This gear sits on the servo motor that turns a robot's waist, and drives a larger gear in a greased chamber. All heights are measured from the tip of the motor's shaft, towards the motor.

- Shaft: 19 mm across, 40 mm long, with a 6 mm wide key that stands 2.5 mm proud from 1 to 25 mm.
- Mating gear: 112 teeth, module 1.25, 20° pressure angle, hardened. Its teeth lie from 0 to 14 mm, and its axis is 87.5 mm away.
- The ratio is 4 to 1.
- Motor and pinion go in together through a 44 mm hole. The chamber's floor is 5 mm beyond the tip, and the motor's face begins at 34 mm.
- Torque reverses at every stroke, with peaks of 8 N m, at up to about 3,100 rpm.
- It must not creep along the shaft, and must come off for service.
- 300 are needed a year.

Four to one against 112 teeth gives 28 teeth, and 1.25 × (28 + 112) / 2 matches the 87.5 mm between the axes. The peak tooth force is 8 / 0.0175 = 457 N. Over the 14 mm of contact that is about 75 MPa at the root, so wear from constant reversing governs, and the teeth are hardened 42CrMo4.

They are 17 mm wide, so the mating gear stays fully covered if the pinion sits up to 3 mm further towards the shaft's tip. Each tooth is 0.1 mm thinner than nominal, for running play.

The hub is 31 mm across, just under the 31.9 mm root circle, so the hob runs out over it freely. The tips measure 37.5 mm and pass the 44 mm hole. A broached keyway carries the torque and leaves 3.3 mm of metal below the tooth roots. An M4 set screw in the hub, a quarter turn from the key, holds the pinion along the shaft. The bore is ground after hardening, so that the teeth run true.

CAD program (FreeCAD, mm):

```python
"""J1 pinion."""

import math
import FreeCAD as App
import Part
from FreeCAD import Vector

LEAD = 0.5  # lead-in chamfer
MOTOR_SHAFT, MOTOR_KEY, MOTOR_KEY_H = 19, 6, 2.5
J1_MODULE = 1.25
J1_PINION_TEETH = 28
BACKLASH = 0.1
J1_PINION_W, J1_PINION_H, J1_PINION_HUB = 17, 27, 31
J1_PINION_SET = 4


def polar(r, angle):
    return Vector(r * math.cos(math.radians(angle)), r * math.sin(math.radians(angle)), 0)


def gear_teeth(module, teeth):
    """Involute teeth, 20 degrees, the first on +X."""
    r = module * teeth / 2
    base, tip, root = r * math.cos(math.radians(20)), r + module, r - 1.25 * module
    involute = lambda at: math.degrees(math.tan(math.acos(base / at)) - math.acos(base / at))
    half = lambda at: math.degrees((math.pi * module / 2 - BACKLASH) / (2 * r)) + involute(r) - involute(at)
    low = max(root + 0.3 * module, base + 0.02)
    foot = half(low) + math.degrees(0.2 * module / root)
    edges = []
    for k in range(teeth):
        a = 360 * k / teeth
        edges += [
            Part.LineSegment(polar(root, a - foot), polar(low, a - half(low))).toShape(),
            Part.Arc(*[polar(at, a - half(at)) for at in (low, r, tip)]).toShape(),
            Part.Arc(polar(tip, a - half(tip)), polar(tip, a), polar(tip, a + half(tip))).toShape(),
            Part.Arc(*[polar(at, a + half(at)) for at in (tip, r, low)]).toShape(),
            Part.LineSegment(polar(low, a + half(low)), polar(root, a + foot)).toShape(),
            Part.Arc(polar(root, a + foot), polar(root, a + 180 / teeth), polar(root, a + 360 / teeth - foot)).toShape(),
        ]
    return Part.Face(Part.Wire(edges))


# Teeth, hub and bore
gear = gear_teeth(J1_MODULE, J1_PINION_TEETH).extrude(Vector(0, 0, J1_PINION_W))
gear = gear.fuse(Part.makeCylinder(J1_PINION_HUB / 2, J1_PINION_H)).removeSplitter()
gear = gear.cut(Part.makeCylinder(MOTOR_SHAFT / 2, J1_PINION_H))

# Both ends of the bore and the top of the hub: the only full circles on the end faces
ends = [e for e in gear.Edges
        if e.isClosed() and (e.CenterOfMass.z < 0.01 or e.CenterOfMass.z > J1_PINION_H - 0.01)]
gear = gear.makeChamfer(LEAD, ends)

# Keyway
keyway_to = MOTOR_SHAFT / 2 + MOTOR_KEY_H + 0.3  # DIN 6885
gear = gear.cut(Part.makeBox(keyway_to, MOTOR_KEY, J1_PINION_H, Vector(0, -MOTOR_KEY / 2, 0)))

# Set screw, through the +Y wall of the hub
gear = gear.cut(Part.makeCylinder(J1_PINION_SET / 2, J1_PINION_HUB,
                                  Vector(0, 0, (J1_PINION_W + J1_PINION_H) / 2), Vector(0, 1, 0)))

result = gear
Part.show(result)
```
